We need a pulley that does three jobs on an electrode spindle: it takes the belt, passes the cell's current on, and lets a sensor read the speed. 200 a year.

Datum: the spindle's axis and the top of the motor deck. The 6 mm steel shaft ends at z 22, with a flat 0.5 deep from z 15 up. Above it comes a rotary connector on a 6 mm stem, 6 long, with a flat from 1 to 6 mm under its shoulder; the shoulder belongs at z 29. The belt is a 2 mm round cord at z 12.5, on a 20 mm pitch diameter. A light barrier has its beam at radius 17, z 6.5. Its slot is open from z 4 to 9 and out to radius 23.5. Screw heads below reach z 4.7 at radius 15.5.

Speed runs to 5,000 rpm, torque to 0.06 N m. No slip, and no bad contact.

Current has to cross from shaft to connector, so the pulley itself is the conductor. Brass C360 does that, turns cleanly and takes small threads. Bore and groove are cut in one set-up, so that the belt runs true.

At the bottom is a disc 40 mm across and 2 thick, from z 5.5 to 7.5. It runs in the middle of the barrier's slot with 1.5 mm above and below, and passes the screw heads by 0.8. Six 3 mm holes on the 17 mm radius give 500 pulses a second at full speed.

The groove is 2 mm wide with its floor at 18 mm diameter, which puts the cord's centre on 20. Above it a 15 mm hub rises to z 29. One 6 mm bore takes shaft and stem from opposite ends, with 1 mm between them. Each has an M3 set screw on its flat, at z 18.5 and 25.5. The hub's 4.5 mm wall gives nine turns of thread.

CAD program (CadQuery, mm):

```python
"""Spindle pulley. Its origin is the middle of the disc's underside, 5.5 mm above the motor deck; the height constants put the deck's top at 300."""

import cadquery as cq

BEARING_BORE = 6
LEAD_IN = 0.5
SENSOR_SLOT = 6.5
INDEX_D = 3
HEAD_PLATE_Z = 236
HEAD_PLATE_T = 8
HEAD_PLATE_TOP = HEAD_PLATE_Z + HEAD_PLATE_T
DECK_T = 6
DECK_GAP = 50
DECK_Z = HEAD_PLATE_TOP + DECK_GAP
DECK_TOP = DECK_Z + DECK_T
CORD, CORD_PITCH_D, RIM_D, CORD_Z, HUB_D = 2, 20, 21, 312.5, 15
CHOPPER_D, CHOPPER_T, CHOPPER_R = 40, 2, 17
SPINDLE_PULLEY_Z, SPINDLE_PULLEY_TOP, SPINDLE_SET_Z = DECK_TOP + SENSOR_SLOT - CHOPPER_T / 2, 329, (318.5, 325.5)


def half_section(*points):
    """The section of a turned piece, by diameter and height."""
    return cq.Workplane("XZ").polyline([(d / 2, z) for d, z in points]).close()


def groove_section(z):
    """The groove for the round belt."""
    return cq.Workplane("XZ").pushPoints([(CORD_PITCH_D / 2 + CORD / 2, z)]).slot2D(2 * CORD, CORD)


groove, top = CORD_Z - SPINDLE_PULLEY_Z, SPINDLE_PULLEY_TOP - SPINDLE_PULLEY_Z
pulley = (
    half_section((0, 0), (CHOPPER_D, 0), (CHOPPER_D, CHOPPER_T), (RIM_D, CHOPPER_T), (RIM_D, groove + 2.5), (HUB_D, groove + 2.5), (HUB_D, top - 0.5), (HUB_D - 1, top), (0, top))
    .revolve(360, (0, 0), (0, 1))
    .cut(groove_section(groove).revolve(360, (0, 0), (0, 1)))
    .faces(">Z").workplane().hole(BEARING_BORE)
    .faces("<Z or >Z").edges(cq.selectors.RadiusNthSelector(0)).chamfer(LEAD_IN)
)
pulley = (
    pulley.copyWorkplane(cq.Workplane("XY"))
    .polarArray(CHOPPER_R, 30, 360, 6)
    .circle(INDEX_D / 2)
    .cutBlind(CHOPPER_T)
)

# M3 set screws, for shaft and rotary connector
set_screws = (
    cq.Workplane("YZ")
    .pushPoints([(0, z - SPINDLE_PULLEY_Z) for z in SPINDLE_SET_Z])
    .circle(3 / 2)
    .extrude(HUB_D / 2)
)

result = pulley.cut(set_screws)
```
